Two sealed lead batteries ride low in a mobile gait trainer that crosses door sills. Each needs something across its top to hold it down in its tray. That makes 60 a year, all alike.

A battery is 195 mm long, 130 mm wide and weighs 10.3 kg. Its poles stand 8 mm above the lid, 16 mm across, at ±70 mm along and 42 mm to one side of the middle. Two upright M6 threaded rods rise beside its ends, 238 mm apart. At one battery they stand on its middle line, at the other 22 mm further from the poles.

Allow 300 N upward, three times the battery's weight. The piece comes off whenever a battery is changed, with live poles next to it.

A plain bar does this job: 254 × 20 × 8 mm, laser-cut from mild steel, with a 6.6 mm hole for each rod.

The battery normally presses near its two ends, close to the rods. Even if all 300 N came at mid-span, the moment would be 300 × 238 / 4 = 17.9 N m. On a section of 213 mm³ that is 84 MPa, well below the steel's 235.

The 20 mm width matters because of the poles. On the middle line the bar's edge stays 24 mm from them, and at the other battery 46 mm. One bar therefore suits both. It is powder coated, with its edges tumbled first so that the coating holds on them, since bare steel beside live poles invites a short circuit during a change.

The coating alone is not enough, though. The bar is long enough to fall across both poles, 140 mm apart, and a coat of about 0.1 mm chips under the nuts and in handling. So an insulating heat-shrink sleeve, 1 mm thick and 220 mm long, is shrunk on over the coating, centred between the holes. The model below is the steel alone, as the laser cuts it. The sleeve lifts the bar by 1 mm. The rods rise 18 mm above the lid, and sleeve, bar and an 8 mm locknut take 17 mm of that. The poles' outer edges are 156 mm apart, so the uncovered ends can't bridge them, and the nearest pole is still 23 mm from the sleeve.

CAD program (FreeCAD, mm):

```python
"""Battery clamp. ."""

import FreeCAD as App
import Part
from FreeCAD import Vector

PLATE_T = 8
CLAMP_U = 119
CLEAR = {3: 3.4, 4: 4.5, 5: 5.5, 6: 6.6, 8: 9, 10: 11, 12: 13}
SIDES = {-1: "right", 1: "left"}


def holes(shape, points, d):
    """Holes right through, along Z."""
    return shape.cut([Part.makeCylinder(d / 2, 2400, Vector(p[0], p[1], -1200)) for p in points])


# the steel alone; once coated, it gets a heat-shrink sleeve 1 thick and 220 long, centred between the holes
length = 2 * CLAMP_U + 16
bar = Part.makeBox(length, 20, PLATE_T, Vector(-length / 2, -10, 0))
bar = bar.makeFillet(4, [e for e in bar.Edges if e.BoundBox.ZLength > PLATE_T / 2])
bar = holes(bar, [(s * CLAMP_U, 0) for s in SIDES], CLEAR[6])

result = bar
Part.show(result)
```
